One motor turns two brush rollers of a floor scrubber in opposite directions through a pair of equal gears, whose steel shafts are 60 mm apart and turn at 3,200 rpm with 1.45 N m rated and 4 N m at peak. The gears run in a greased room 12 mm deep, with 67 mm of width around each shaft; each seat is 15.03 mm across and at least 14 mm long, and on one shaft the gear must also keep two bearing rings 16 mm apart, one level with the room's floor and the other 4 mm beyond its opposite wall, through an opening 26 mm wide, which at the other shaft is only 22 mm. Both gears are to be the same piece, 3,000 a year.

A distance of 60 mm at 1:1 gives 40 teeth of module 1.5. The tips are 63 mm across and leave 2 mm to the room's wall. A 10 mm face leaves 1 mm at either side. The load is light: 4 N m at 30 mm radius is 133 N, and 133 / (10 × 1.5 × 0.39) = 23 MPa at the tooth root. Wear at 10 m/s matters more, so the gear is C45, turned, hobbed and induction hardened at the teeth. Each tooth is thinned by 0.1 mm, for 0.2 mm of backlash in the pair.

The 20 mm hub stands out 1 mm on one side and 5 mm on the other. Its 16 mm length spaces the bearing rings, and it passes the 22 mm opening. The bore is ground to 15 mm, so the shaft is a press fit of 0.03 mm and no key is needed. Chamfers of 0.5 mm lead it on.

The model, in build123d:

```python
"""Gear."""

import math
from build123d import *

ADD = Mode.ADD
CUT = Mode.SUBTRACT
MODULE = 1.5
GEAR_TEETH = 40


def figure(outline, grow=0.0, kind=Kind.ARC):
    """A sketch through the corners (u, v) or (u, v, radius), grown all round."""
    turn = sum(a[0] * b[1] - b[0] * a[1] for a, b in zip(outline, [*outline[1:], outline[0]]))
    with BuildSketch() as sketch:
        Polygon(*[p[:2] for p in outline[:: 1 if turn > 0 else -1]], align=None)
        for u, v, radius in (p for p in outline if len(p) > 2 and p[2] > 0):
            fillet(sketch.vertices().sort_by_distance((u, v, 0))[0], radius)
        if grow:
            offset(amount=grow, kind=kind)
    return sketch.sketch


def turned(profile, mode=ADD, at=Location(), arc=360):
    """Revolves the (radius, z) profile about the z of a place."""
    body = revolve(Plane.XZ * figure(profile), Axis.Z, arc, mode=Mode.PRIVATE)
    add(at * body, mode=mode)


def shaft(profile, bore=0):
    """A turned body from its outer profile."""
    turned([(bore / 2, profile[0][1]), *profile, (bore / 2, profile[-1][1])])


def polar(centre, radius, angle):
    return centre[0] + radius * math.cos(math.radians(angle)), centre[1] + radius * math.sin(math.radians(angle))


GEAR_W, GEAR_BORE, BACKLASH, GEAR_TIP = 10, 15, 0.1, MODULE * (GEAR_TEETH / 2 + 1)
GEAR_BLANK = [(10, 16), (10, 1 + GEAR_W), (GEAR_TIP, 1 + GEAR_W), (GEAR_TIP, 1), (10, 1), (10, 0)]

pitch = MODULE * GEAR_TEETH / 2
base, tip, root = pitch * math.cos(math.radians(20)), GEAR_TIP, pitch - 1.25 * MODULE
involute = lambda r: math.tan(math.acos(base / r)) - math.acos(base / r)
half = lambda r: math.degrees((math.pi * MODULE / 2 - BACKLASH) / (2 * pitch) + involute(pitch) - involute(r))
radii = [pitch + MODULE * f for f in (-0.9, -0.4, 0.3, 1)]
with BuildPart() as gear:
    shaft(GEAR_BLANK, GEAR_BORE)
    chamfer(gear.edges().filter_by(GeomType.CIRCLE).sort_by(SortBy.RADIUS)[:2], 0.5)
    with BuildSketch(mode=Mode.PRIVATE) as gap:
        with BuildLine():
            flanks = [[polar((0, 0), r, s * (180 / GEAR_TEETH - half(r))) for r in radii] for s in (1, -1)]
            for flank in flanks:
                Spline(*flank)
            Polyline(flanks[0][0], (root, 0.35), (root, -0.35), flanks[1][0])
            Polyline(flanks[0][-1], (tip + 1, 0), flanks[1][-1])
        make_face()
    with BuildSketch(Plane.XY.offset(1)):
        with PolarLocations(0, GEAR_TEETH, start_angle=180 / GEAR_TEETH):
            add(gap.sketch)
    extrude(amount=GEAR_W, mode=CUT)

result = gear.part
```
